- Fixed shaft end of a conveyor drum motor: it holds one end of the drum in a bracket and does not turn. Depths run inward from the drum's end face.
- Bracket: 12 mm plate, inner face 6 mm outside the datum, upright slot 20.2 mm wide.
- Main bearing, bore 25 mm, normally at depth 16 to 31. Its inner ring must slide 1.5 mm inward and stop there.
- A seal sleeve and a cover are pressed on from outside, between depth 0 and 15.5, bores 24.94 mm.
- Motor flange: hub bore 25 mm from depth 37 to 72, with a keyway for an 8 × 7 × 28 key on the side that must point up.
- Load 2,275 N at the bearing, steady in direction; torque 60 N m, about 140 if the belt jams.
- The motor works only one way up, and the fitter must see which from this end.
- Salt water and cleaning jets. 3,000 a year.

The shaft carries 2,275 N × 41.5 mm = 94 N m, from the bracket's outer edge to the bearing's centre. A solid 25 mm bar with a keyway keeps about 1,250 mm³, so the stress is 75 MPa; a jam adds 50 MPa of shear. Stainless 303 takes both and turns well, but it pits sooner than 304 in salt water, so that is to be tested.

The diameters step so that each part slides until it reaches its seat. The outer end is 24.9 mm, so sleeve and cover pass freely. The journal is 24.98, on which the bearing's ring can slide. A 30 mm collar at depth 32.5 stops it after 1.5 mm. The stub is 25.01, a light press in the hub.

Two flats, 20 mm across and 25 mm long, fit the slot and stop the shaft from turning. The 4 mm deep key seat is closed at both ends and lies in line with the flats, so the key sets the motor upright. An arrow 0.3 mm deep in the end face points to the same side.

The model, in CadQuery:

```python
"""Rear shaft."""

from math import cos, radians, sin
import cadquery as cq

LENGTH = 400
BOSS_H = 5
FACE = LENGTH / 2 + BOSS_H
SHAFT_D, SHAFT_OUT, FLATS, FLAT_L, TIP = 25, 30, 20, 25, 0.8  # for conveyor brackets with a slot 20.2 wide
FLAT_W, FLAT_EDGE, FLAT_ROOT, FLAT_BREAK = 14, 20, 0.5, 0.3  # width between the bevelled edges, their angle; fillet and break at the shoulder
ARROW_TIP, ARROW_W, ARROW_DEPTH, ARROW = 7, 1.5, 0.3, ((180, 14), (150, 6), (210, 6))  # the UP mark, toward the side of the key seat: angle and length of each stroke
MAIN_AT = 16
COLLAR_D = 30
STUB_L = 34
FLOAT = 1.5
MAIN = (25, 52, 15)
SHAFT_KEY = (8, 7, 28, 4)
HUB_FIT = 0.01
MAIN_JOURNAL = SHAFT_D - 0.02
END_D = SHAFT_D - 0.1  # within 25 h11, but it must stay below the 24.94 bores of sleeve and cover, so that they pass freely
CASING_L = 188
CASING_FRONT = 55
CASING_REAR = CASING_FRONT - CASING_L
REAR_HUB_L = STUB_L + 1


def key_seat(key, shaft_d, z):
    place = cq.Plane(origin=(shaft_d / 2 - key[3], 0, z), xDir=(0, 0, 1), normal=(1, 0, 0))
    return cq.Workplane(place).slot2D(key[2], key[0]).extrude(key[1])


REAR_STUB = FACE + CASING_REAR - REAR_HUB_L
SHOULDER = FLAT_L - SHAFT_OUT


def turned_shaft(collar, stub):
    end = stub + STUB_L
    end_r, journal_r, collar_r, hub_r = END_D / 2, MAIN_JOURNAL / 2, COLLAR_D / 2, (SHAFT_D + HUB_FIT) / 2
    return (
        cq.Workplane("XZ")
        .moveTo(0, -SHAFT_OUT)
        .lineTo(end_r - TIP, -SHAFT_OUT)
        .lineTo(end_r, -SHAFT_OUT + TIP)
        .lineTo(end_r, 1)
        .lineTo(journal_r, 2)
        .lineTo(journal_r, collar - 0.5)
        .tangentArcPoint((0.5, 0.5))
        .lineTo(collar_r - 0.4, collar)
        .lineTo(collar_r, collar + 0.4)
        .lineTo(collar_r, stub - 0.4)
        .lineTo(collar_r - 0.4, stub)
        .lineTo(hub_r + 0.5, stub)
        .tangentArcPoint((-0.5, 0.5))
        .lineTo(hub_r, end - 1)
        .lineTo(hub_r - 1, end)
        .lineTo(0, end)
        .close()
        .revolve(360, (0, 0, 0), (0, 1, 0))
    )


def flat():
    """What is milled off one side of a shaft end: the flat with its bevelled edges, and the breaks at its tip and shoulder."""
    side_x = FLAT_W / 2 + FLAT_W / 2 * cos(radians(FLAT_EDGE))
    side_y = FLATS / 2 - FLAT_W / 2 * sin(radians(FLAT_EDGE))
    prism = (
        cq.Workplane("XY", origin=(0, 0, -SHAFT_OUT))
        .polyline([
            (-FLAT_W / 2, FLATS / 2), (FLAT_W / 2, FLATS / 2), (side_x, side_y),
            (side_x, SHAFT_D), (-side_x, SHAFT_D), (-side_x, side_y),
        ])
        .close()
        .extrude(FLAT_L)
        .faces(">Z").edges().fillet(FLAT_ROOT)
    )
    inner, outer = END_D / 2 - FLAT_BREAK, END_D / 2 + FLAT_BREAK
    half_space = (
        cq.Workplane("XY")
        .box(2 * SHAFT_D, SHAFT_D, SHAFT_D, centered=(True, False, True))
        .translate((0, FLATS / 2 + 2 * FLAT_ROOT, SHOULDER))
    )
    shoulder_break = (
        cq.Workplane("XZ")
        .polyline([(inner, SHOULDER), (outer, SHOULDER), (outer, SHOULDER + 2 * FLAT_BREAK * 2 / 2)])
        .close()
        .revolve(360, (0, 0, 0), (0, 1, 0))
        .intersect(half_space)
    )
    tip_break = (
        cq.Workplane("YZ", origin=(0, FLATS / 2, -SHAFT_OUT))
        .polyline([(-TIP, 0), (TIP, 0), (TIP, 2 * TIP)])
        .close()
        .extrude(FLAT_W, both=True)
    )
    return prism.union(shoulder_break).union(tip_break)


def arrow():
    mark = cq.Workplane("XY")
    for angle, length in ARROW:
        stroke = (
            cq.Workplane("XY")
            .center(length / 2, 0)
            .slot2D(length + ARROW_W, ARROW_W)
            .extrude(ARROW_DEPTH)
            .rotate((0, 0, 0), (0, 0, 1), angle)
            .translate((ARROW_TIP, 0, -SHAFT_OUT))
        )
        mark = mark.add(stroke) if not mark.vals() or not isinstance(mark.val(), cq.Shape) else mark.union(stroke)
    return mark


milled = flat()
result = (
    turned_shaft(MAIN_AT + MAIN[2] + FLOAT, REAR_STUB)
    .cut(milled)
    .cut(milled.rotate((0, 0, 0), (0, 0, 1), 180))
    .cut(key_seat(SHAFT_KEY, SHAFT_D, REAR_STUB + STUB_L / 2))
    .cut(arrow())
)
```
